Background: each of a survey robot's two pods hangs on a hub that is bolted to a thin upright wall. Uneven ground bends that wall between floor and deck. Two of these parts stiffen it and also carry the electronics panel.

Requirements, from the hub's centre line and the wall's inside face:
- Stand at x = +70 and −70, just clear of a 139.8 mm wide doubler between them.
- Fill the height between floor and deck, 232.5 mm, and be welded to both, to the wall and to the doubler's edge.
- Present a seat for the panel 75.7 mm from the wall. Its M5 screws lie at x ±88, 22 mm below and 73 mm above mid-height.
- Leave the hub's screws, on Ø80 with 10 mm heads, open to a tool from the panel's side.
- Take half of a 175 N m bending moment each.
- One design for left and right; four a year.

An upright web is the light way to stiffen a wall that bends from floor to deck. This one is 1.52 mm 5052-H32, cut flat and bent once. Taken alone, the 75.7 mm web has 1.52 × 75.7² / 6 = 1,450 mm³, so 87.5 N m gives 60 MPa. Beside the welds the sheet is annealed and yields at about 65 MPa, not at H32's 160, so the web alone only just holds. The flange and the wall, left out of this sum, add the margin.

The bend makes a 28 mm flange, which is the panel's seat. It points away from the hub. Turned inward it would reach x 43.5 and cover the edge of the outermost screw heads, which reach x 45.

The flange has four Ø6.4 holes for clinch nuts, at 22 and 73 mm on both sides of mid-height. Only two take nuts. The pattern is the same from either end, so the part turned upside down serves the other side.

The part in build123d (millimetres):

```python
"""Rib, drawn as it stands at x = +70. The origin lies on the wall's inside face, at mid-height, on the web's hub side; X points to the hub, Y to the panel and Z up."""

import math
from build123d import *

LID = 1.21
THIN = 1.52
SKIN = 2.28
PLATE = 3.04
BEND_R = {THIN: 2, SKIN: 2.5, PLATE: 3.5}  # inside radius of each gauge on the brake
CLINCH = {3: (4.2, 6.3, 1.5), 5: (6.4, 8.7, 2)}  # self-clinching nuts: hole, body, its height
POD_H = 236
UNDER_DECK = POD_H - LID
WALL_T = SKIN
RIB_X, RIB_DEEP, RIB_FLANGE, RIB_HOLE_X = 70, 78, 28, 88
RIB_H = UNDER_DECK - SKIN
RIB_HOLES = (-73, -22, 22, 73)  # alike from either end, so that one rib serves both sides


def beside(points, by):
    """The open polyline that runs so far to the left of this one."""
    points = [Vector(*p) for p in points]
    lefts = [(b - a).normalized().rotate(Axis.Z, 90) for a, b in zip(points, points[1:])]
    moved = [p + (m + n) * (by / (1 + m.dot(n))) for p, m, n in zip(points, lefts[:1] + lefts, lefts + lefts[-1:])]
    return [(p.X, p.Y) for p in moved]


def turns(points):
    """The angle by which a polyline turns left at each of its inner corners."""
    ways = [math.degrees(math.atan2(b[1] - a[1], b[0] - a[0])) for a, b in zip(points, points[1:])]
    return [(b - a + 180) % 360 - 180 for a, b in zip(ways, ways[1:])]


def bent(points, t):
    """Section of a sheet that is bent along the points and lies to their left."""
    back, r = beside(points, t), BEND_R[t]
    with BuildSketch(mode=Mode.PRIVATE) as section:
        Polygon(*points, *back[::-1], align=None)
        for turn, outer, inner in zip(turns(points), points[1:], back[1:]):
            fillet(section.vertices().sort_by_distance(outer)[0], r + t if turn > 0 else r)
            fillet(section.vertices().sort_by_distance(inner)[0], r if turn > 0 else r + t)
    return section.sketch


RIB_LINE = [(0, 0), (0, RIB_DEEP - WALL_T), (-RIB_FLANGE, RIB_DEEP - WALL_T)]

with BuildPart() as part:
    extrude(bent(RIB_LINE, THIN), RIB_H / 2, both=True)
    with BuildSketch(Plane.XZ.offset(WALL_T - RIB_DEEP)):
        with Locations(*[(RIB_X - RIB_HOLE_X, y) for y in RIB_HOLES]):
            Circle(CLINCH[5][0] / 2)
    extrude(amount=THIN, mode=Mode.SUBTRACT)

result = part.part
```
